- Body of a small underwater thruster: holds the motor on the axis, surrounds the propeller and bolts to the vehicle.
- Datum: thruster axis, and the plane where a 39 mm nose cone ends. Distances run aft. The cone's 36.4 mm lip reaches 1.5 mm aft of that plane.
- Motor: a 39 mm flange at 28 mm, with a pilot of 17.8 mm standing 3 mm forward. Two M3 screws, 14 mm off the axis and a quarter turn from the mount, come through from the nose. The cable comes forward through the flange 14 mm off the axis, on the mount's side; a 4 mm flood hole stands 13 mm off the axis, on the far side.
- Propeller: 83 mm across, turning between 37 and 55 mm.
- Mount: flat, 53 mm off the axis. Four 2.9 mm tapping screws, 14 x 12 mm, centred at 44 mm.
- The motor's 5 mm cable must reach the mount sheltered from the flow.
- A tail cone hooks on by two 13 mm straps, a quarter turn from the mount, and comes off by hand. Under each strap a latch inside the ring locks it, by a 4.6 mm pip at 60 mm.
- Thrust 64 N either way; flooded with sea water to 100 m.
- 480 a year.

Pod, struts, ring and mount in one piece keep the propeller centred. At 480 a year a mould pays. PBT with 30% glass is stiff and hardly swells in water, which matters for a running gap.

The throat is 85 mm across, 1 mm clear of the blade tips. The ring is 55 mm long and 95 mm across at the front. Three struts hold the pod. Two are 4 mm thick; the third is a hollow channel that carries the cable to the mount.

The mould opens along the axis, so walls have draft: about half a degree in the throat and outside the pod, 1° on the struts and 2° outside the ring. One slide forms the mount, which is cored out to a rim and four screw bosses. Thrust gives 64 x 53 = 3.4 N m there, at most about 85 N of pull on a screw.

Two outside grooves take the tail cone's straps, and sloping notches in the rim take their hooks. Two 5 mm latch holes are drilled after moulding.

The model, in FreeCAD:

```python
"""Duct. z = 0 is the plane where the nose cone ends; z points forward, so distances aft are negative. The mount faces +x."""

import math
import FreeCAD as App
import Part
from FreeCAD import Vector

EDGE = 0.5
HUB_R = 19.5
DUCT_R = 47.5
DUCT_EXIT_R = 45.5
DUCT_TOP = -15
RIM_Z = -17.5
DUCT_BOTTOM = -70
THROAT_R, SHELL, MOULD_DRAFT = 42.5, 2.5, 1
POD_L, POD_BORE, POD_FLOOR, POD_SCREW_Y, POD_BOSS_D = 28, 18, 3, 14, 7.5
NOSE_LIP_R = 18.2
NOSE_LIP_H = 1.5
STRUT_T = 4
STRUT_ROOT_Z = -8
STRUT_TIP_Z = -18.5
PAD_X, PAD_W, PAD_TOP, PAD_BOTTOM, PAD_RIM = 53, 24, -22, -56, 2.1
PAD_BOSS, PAD_HOLE_L = 3.2, 9.6
PAD_SCREWS = [(y, z) for y in (-7, 7) for z in (-38, -50)]
LEAD_WAY = 6
LEAD_WALL = 1.7
LEAD_WINDOW_Z, LEAD_WINDOW_L = -25.3, 8
STRAP_W, STRAP_T, STRAP_SUNK, STRAP_PLAY = 13, 1.8, 1.5, 0.1
BARB_RAKE = 25
PIP_Z = -60
PIP_HOLE = 5
FLOOD_X = -13
FLOOD_D = 4
CLEAR = {2: 2.4, 3: 3.4, 4: 4.5, 5: 5.5}
PILOT = {2.2: 1.8, 2.9: 2.3}
X = Vector(1, 0, 0)
Y = Vector(0, 1, 0)
Z = Vector(0, 0, 1)
SIDES = (1, -1)


def outline(corners, right=Y, offset=0):
    """An upright wire through corners (x, y) or (x, y, radius), with x along right and y along z, moved by offset along the x axis."""
    points = [X * offset + right * c[0] + Z * c[1] for c in corners]
    bends = []
    for i, corner in enumerate(corners):
        p = points[i]
        if len(corner) < 3:
            bends.append((p, None, p))
            continue
        r = corner[2]
        back = (points[i - 1] - p).normalize()
        ahead = (points[(i + 1) % len(points)] - p).normalize()
        half = back.getAngle(ahead) / 2
        reach = r / math.tan(half)
        middle = p + (back + ahead).normalize() * (r / math.sin(half) - r)
        bends.append((p + back * reach, middle, p + ahead * reach))
    edges = []
    for i, (start, middle, end) in enumerate(bends):
        edges.append(Part.LineSegment(bends[i - 1][2], start).toShape())
        if middle is not None:
            edges.append(Part.Arc(start, middle, end).toShape())
    return Part.Wire(edges)


def slot(a, b, r, side):
    """A wire with round ends about the points a and b; side is the direction across it."""
    along = (b - a).normalize() * r
    across = side * r
    return Part.Wire([
        Part.LineSegment(a + across, b + across).toShape(),
        Part.Arc(b + across, b + along, b - across).toShape(),
        Part.LineSegment(b - across, a - across).toShape(),
        Part.Arc(a - across, a - along, a + across).toShape(),
    ])


def both_sides(half):
    """The corners of one side, followed by their mirror images in x."""
    return half + [(-c[0], *c[1:]) for c in reversed(half)]


def lean(height, draft):
    return height * math.tan(math.radians(draft))


def duct_skin(z):
    """The duct's outside radius at that height."""
    return DUCT_R - (DUCT_R - DUCT_EXIT_R) * (RIM_Z - z) / (RIM_Z - DUCT_BOTTOM)


def groove_floor(z):
    """The floor of a strap's groove. It deepens until the strap lies flush at the rim, where the passing water could lift its hook."""
    return duct_skin(z) - STRAP_SUNK - (STRAP_T + STRAP_PLAY - STRAP_SUNK) * (z - DUCT_BOTTOM) / (RIM_Z - DUCT_BOTTOM)


def taper(height):
    return lean(height, MOULD_DRAFT)


def strut(thick, stations):
    """A drafted blade with a round leading edge, standing on the pod's rear plane; stations are (radius, z of the edge)."""
    sections = []
    for r, top in stations:
        half = thick / 2 - taper(top + POD_L)
        sections.append(outline(both_sides([(thick / 2, -POD_L), (half, top, half - 0.2)]), Y, r))
    return Part.makeLoft(sections, True, True)


def screw_bosses(d):
    """The two bosses of the motor screws, run out into the wall."""
    bosses = []
    for s in SIDES:
        sections = [slot(Vector(0, s * POD_SCREW_Y, z), Vector(0, s * (POD_SCREW_Y + 8), z), d / 2 + taper(-z), X) for z in (0, -POD_L)]
        bosses.append(Part.makeLoft(sections, True, True))
    return bosses


def lead_channel():
    """The room inside the third strut, open to the rear."""
    channel = strut(LEAD_WAY, [(POD_BORE / 2 + 0.2 + LEAD_WALL, STRUT_ROOT_Z - SHELL), (DUCT_R - 2, STRUT_TIP_Z + 0.5 - SHELL)])
    return channel.common(Part.makeCone(THROAT_R, THROAT_R - taper(POD_L), POD_L, Vector(0, 0, -POD_L)))


def lead_window():
    width = LEAD_WAY - 0.2
    reach = (LEAD_WINDOW_L - width) / 2
    sections = []
    for depth in (0, DUCT_R + 2 - THROAT_R):
        x = DUCT_R + 1 - depth
        sections.append(slot(Vector(x, 0, LEAD_WINDOW_Z - reach), Vector(x, 0, LEAD_WINDOW_Z + reach), width / 2 - taper(depth), Y))
    return Part.makeLoft(sections, True, True)


def pad_pocket():
    """The room in the pad, open toward the nose, that leaves a rim and four screw bosses."""
    (screw_y, front_z), (_, rear_z) = PAD_SCREWS[-2:]
    sections = []
    for depth in (0, PAD_X - THROAT_R + 3):
        t = taper(depth)
        boss = PAD_BOSS + t
        wide, narrow = PAD_W / 2 - PAD_RIM - t, screw_y - boss
        inner, outer = 1 - t, 2 + t
        corners = [(wide, PAD_TOP + 2 - t), (wide, front_z + boss, inner), (narrow, front_z + boss, outer), (narrow, front_z - boss, outer), (wide, front_z - boss, inner),
                   (wide, rear_z + boss, inner), (narrow, rear_z + boss, outer), (narrow, PAD_BOTTOM + PAD_RIM + t, inner)]
        sections.append(outline(both_sides(corners), Y, PAD_X - depth))
    return Part.makeLoft(sections, True, True)


def pad_holes():
    return [Part.makeCylinder(PILOT[2.9] / 2, PAD_HOLE_L, Vector(PAD_X, y, z), Vector(-1, 0, 0)) for y, z in PAD_SCREWS]


def hook_notches():
    """Two notches in the rim; their floors fall toward the bore."""
    ledge = groove_floor(RIM_Z)
    side = [(ledge - 5, RIM_Z - lean(5, BARB_RAKE)), (ledge, RIM_Z), (ledge + 5, RIM_Z), (ledge + 5, RIM_Z + 5), (ledge - 5, RIM_Z + 5)]
    half = STRAP_W / 2 + STRAP_PLAY
    return [Part.Face(outline([(s * y, z) for y, z in side], Y, -half)).extrude(X * (2 * half)) for s in SIDES]


def duct_moulding():
    wall_r = DUCT_R - 2
    section = [(DUCT_R, RIM_Z), (DUCT_R - 0.1, DUCT_TOP, 1), (DUCT_R - SHELL, DUCT_TOP, 1), (THROAT_R + 0.6, DUCT_TOP - 7, 15), (THROAT_R, -POD_L),
               (THROAT_R + 0.4, DUCT_BOTTOM, 0.3), (DUCT_EXIT_R, DUCT_BOTTOM, 0.3)]
    shell = Part.Face(outline(section, X)).revolve(Vector(0, 0, 0), Z, 360)

    pad_sections = []
    for depth in (0, PAD_X - THROAT_R + 3):
        t = taper(depth)
        corners = both_sides([(PAD_W / 2 + t, PAD_BOTTOM - t, 1 + t), (PAD_W / 2 + t, PAD_TOP + t, 1 + t)])
        pad_sections.append(outline(corners, Y, PAD_X - depth))
    pad = Part.makeLoft(pad_sections, True, True)
    pad = pad.cut(pad_pocket())
    pad = pad.cut(Part.makeCylinder(THROAT_R + 1.8, -2 * DUCT_BOTTOM, Vector(0, 0, DUCT_BOTTOM)))

    hollow_l = POD_L - POD_FLOOR
    hollow = Part.makeCone(HUB_R - SHELL - taper(hollow_l), HUB_R - SHELL, hollow_l, Vector(0, 0, -hollow_l))
    for boss in screw_bosses(POD_BOSS_D):
        hollow = hollow.cut(boss)

    pod = Part.makeCone(HUB_R + taper(POD_L) * 0.6, HUB_R, POD_L, Vector(0, 0, -POD_L))
    # This leaves a seam under the nose cone
    pod = pod.makeChamfer(EDGE, [e for e in pod.Edges if e.BoundBox.ZMin > -EDGE])
    pod = pod.cut(hollow)

    parts = [shell, pad]
    for angle in (120, 240):
        parts.append(strut(STRUT_T, [(HUB_R - 1.5, STRUT_ROOT_Z), (wall_r, STRUT_TIP_Z)]).rotated(Vector(0, 0, 0), Z, angle))
    # The third strut is a channel, open to the rear, that carries the lead to a window behind the pad
    parts.append(strut(LEAD_WAY + 2 * LEAD_WALL, [(POD_BORE / 2 - 1.5, STRUT_ROOT_Z + 0.4), (wall_r, STRUT_TIP_Z + 0.5)]))
    duct = pod.multiFuse(parts).removeSplitter()

    tools = [lead_channel(), lead_window()]
    tools.append(Part.makeCylinder(NOSE_LIP_R + 0.15, NOSE_LIP_H, Vector(0, 0, -NOSE_LIP_H)))
    tools.append(Part.makeCone(POD_BORE / 2, POD_BORE / 2 + taper(POD_L), POD_L, Vector(0, 0, -POD_L)))
    for s in SIDES:
        tools.append(Part.makeCone(CLEAR[3] / 2, CLEAR[3] / 2 + taper(POD_L) * 0.6, POD_L, Vector(0, s * POD_SCREW_Y, -POD_L)))
    tools.append(Part.makeCone(FLOOD_D / 2, FLOOD_D / 2 + taper(POD_FLOOR + 1), POD_FLOOR + 1, Vector(FLOOD_X, 0, -POD_L)))
    tools += pad_holes()
    # Two grooves for the tail cone's straps
    for s in SIDES:
        sections = []
        for z in (DUCT_BOTTOM - 1, RIM_Z):
            half = (STRAP_W + 2 * STRAP_PLAY + 1.2 * taper(RIM_Z - z)) / 2
            low, high = s * groove_floor(z), s * (groove_floor(z) + 4)
            sections.append(Part.makePolygon([Vector(-half, low, z), Vector(half, low, z), Vector(half, high, z), Vector(-half, high, z), Vector(-half, low, z)]))
        tools.append(Part.makeLoft(sections, True, True))
    tools += hook_notches()
    for tool in tools:
        duct = duct.cut(tool)
    return duct


LATCH_HOLES = [Part.makeCylinder(PIP_HOLE / 2, SHELL + 1.5, Vector(0, s * (groove_floor(PIP_Z) + 1), PIP_Z), Vector(0, -s, 0)) for s in SIDES]

duct = duct_moulding()
for hole in LATCH_HOLES:
    duct = duct.cut(hole)

result = duct.removeSplitter()
Part.show(result)
```
